A 17 kg lithium pack, 240 wide, 400 long and 140 high, rides in a thin-floored box close to the ground. Stones can dent that floor from below. The tray goes between floor and pack: it must back up the floor and stop the pack sliding lengthways.

From the pack's centre, x across and y along: M5 studs rise from the floor at x = ±135, y = ±110. Two hold-down straps, 40 wide, use the same studs, with feet from x = 121 to 145 on each side. The pack stands on four rubber pads, 40 square and 10 high, at x = ±94, y = ±170. A cross tube is 211.8 ahead, and a regulator 215 behind. For a kerb strike, take three times the pack's weight, 500 N, lengthways. Damp is possible. One per machine, 60 a year.

Stones ask for a second layer right under the pack, so the tray is a full sheet, 290 wide, and not a frame. I make it of 3.04 mm DC01, thicker than a thin floor, and zinc plate it against damp. With the pads' 10 mm above it, a dent has to go through floor and tray before it nears the cells.

The two ends fold up as lips, 402 apart inside, which gives the pack 1 mm at each end. The tray is then 408 long and clears the tube and the regulator. The lips are 32 high from the underside. Since the pack's bottom stands 13 up, they overlap it by 19.

If the whole 500 N pushes at a lip's top edge, 29 above the tray's floor, the bend sees 14.5 N m. Across 290 mm that is 32 MPa.

The long sides stay flat, so the straps' feet can lie on the tray. Four 6 mm holes let the studs through, and the same nuts clamp strap and tray.

The model, in OpenSCAD:

```openscad
// Battery tray.

$fn = 96;

eps = 0.01;
LID_T = 3.04;
BATTERY_LENGTH = 400;
GUARD_T = LID_T;
BATTERY_TRAY_HALF = BATTERY_LENGTH / 2 + 1 + GUARD_T;
STRAP_Y = 110;
STRAP_SCREW_X = 135;
STRAP_HALF = 145;
TRAY_LIP = 32;
STRAP_SCREWS = [for (sx = [-1, 1], sy = [-1, 1]) [sx * STRAP_SCREW_X, sy * STRAP_Y]];

// A rectangle from bottom to top, with its two lower corners rounded.
module trough(half, bottom, top, r) {
    hull() {
        for (side = [-1, 1])
            translate([side * (half - r), bottom + r])
                circle(r);
        translate([-half, bottom + r])
            square([2 * half, top - bottom - r]);
    }
}

// The section of the sheet, with square bends of inside radius t.
module folded(half, lip, t) {
    difference() {
        trough(half, 0, lip, 2 * t);
        trough(half - t, t, lip + eps, t);
    }
}

module battery_tray_holes() {
    for (p = STRAP_SCREWS)
        translate(p)
            circle(3);
}

difference() {
    rotate([90, 0, 90])
        linear_extrude(height = 2 * STRAP_HALF, center = true)
            folded(BATTERY_TRAY_HALF, TRAY_LIP, GUARD_T);
    translate([0, 0, -eps])
        linear_extrude(height = GUARD_T + 2 * eps)
            battery_tray_holes();
}
```
